A slide in a vacuum actuator has to trip one lever switch near each end of its 100 mm stroke. This part rides on the slide and does the tripping. Datum: midway between its two threads.

- Mounting face: 6 mm wide, along the travel, with two M2 threads 8 mm apart in line with the travel. The face reaches 3.5 mm inward and 2.5 mm outward of them.
- Levers: 3.6 mm wide, with rounded tips. They are pressed in a direction 55° off the mounting face, away from it and inward, square to the travel. The middle of their width lies on a line in that direction which crosses the face's plane 4.1 mm inward of the datum.
- Along that direction the tips of the free levers stand 4.9 mm from the datum. The switches open 7.9 mm from the datum, and allow 1.2 mm more.
- The trip point's middle lies 4 mm below the datum along the travel.
- Levers are met from both sides at 2.5 mm/s, and must not be struck end-on.
- Bare metal, 10⁻⁹ mbar.
- 60 a year.

Sheet metal suits a light finger at an odd angle: 1 mm 304 stainless, laser-cut and bent once by 55° round a 1 mm inner radius. After the bend the blade points straight along the levers' pressing direction.

The blade's lobe reaches 8.7 mm from the datum. That presses a lever 0.8 mm past its opening point and leaves 0.4 mm of its overtravel unused. The lobe is 5 mm high with a 4 mm flat top. Ramps of 30° on both sides lift the lever gradually, whichever way the slide comes.

The two ramps make the lobe 21.3 mm long at its root, and the foot has the same length, so the bend runs straight across the whole part. The foot is 6.1 mm wide, about the width of the face, with two 2.4 mm holes for the M2 screws.

The model, in OpenSCAD:

```openscad
// Switch flag. Its lobe is bent square to the levers of the limit switches, and presses each one down a ramp. The origin is the datum: x points up along the travel, y outward, z off the mounting face.

$fn = 96;

M2_CLEARANCE = 2.4;
RAIL_ANGLE = 55;
RAIL_BED = 14.5;
CARRIAGE_H = 10;
WING_T = 6;
FLAG_Z = 88;
FLAG_OUT = 28;
FLAG_T = 1;
FLAG_SCREW = 4;
FLAG_BEND = 3.6;
FLAG_BEND_R = 1;
LOBE_Z = 84;
LOBE_H = 5;
LOBE_FLAT = 4;
LOBE_RAMP = 30;

WING_IN = RAIL_BED + CARRIAGE_H;
WING_OUT = WING_IN + WING_T;
LOBE_HALF = LOBE_FLAT / 2 + LOBE_H / tan(LOBE_RAMP);
SIDES = [-1, 1];
FLAG_KNEE = [LOBE_Z - FLAG_Z, -FLAG_BEND, FLAG_T + FLAG_BEND_R];
BEND_STEPS = 24;
eps = 0.01;

// One face of the bent sheet in side view, at radius r about the knee, from the foot's outer edge to the lobe's tip.
function bent_line(r) = [
    [WING_OUT - FLAG_OUT, FLAG_KNEE[2] - r],
    for (i = [0 : BEND_STEPS])
        let (a = RAIL_ANGLE * i / BEND_STEPS)
        [FLAG_KNEE[1] - r * sin(a), FLAG_KNEE[2] - r * cos(a)],
    [FLAG_KNEE[1] - r * sin(RAIL_ANGLE) - LOBE_H * cos(RAIL_ANGLE),
     FLAG_KNEE[2] - r * cos(RAIL_ANGLE) + LOBE_H * sin(RAIL_ANGLE)]
];

function reversed(points) = [for (i = [len(points) - 1 : -1 : 0]) points[i]];

// The sheet at full width, bent up at the knee.
module bent_sheet() {
    translate([FLAG_KNEE[0] - LOBE_HALF, 0, 0])
        rotate([90, 0, 90])
            linear_extrude(2 * LOBE_HALF)
                polygon(concat(bent_line(FLAG_T + FLAG_BEND_R), reversed(bent_line(FLAG_BEND_R))));
}

// The corner beside the lobe, cut away to leave its ramp.
module ramp_cut() {
    run = eps / tan(LOBE_RAMP);
    translate([0, 0, -eps])
        linear_extrude(FLAG_T + 2 * eps)
            polygon([
                [LOBE_FLAT / 2 - run, -LOBE_H - eps],
                [LOBE_HALF + run, -LOBE_H - eps],
                [LOBE_HALF + run, eps]
            ]);
}

difference() {
    bent_sheet();

    for (side = SIDES)
        translate([side * FLAG_SCREW, 0, -eps])
            cylinder(d = M2_CLEARANCE, h = FLAG_T + 2 * eps);

    translate(FLAG_KNEE)
        rotate([-RAIL_ANGLE, 0, 0])
            translate([0, 0, -FLAG_T - FLAG_BEND_R]) {
                ramp_cut();
                mirror([1, 0, 0]) ramp_cut();
            }
}
```
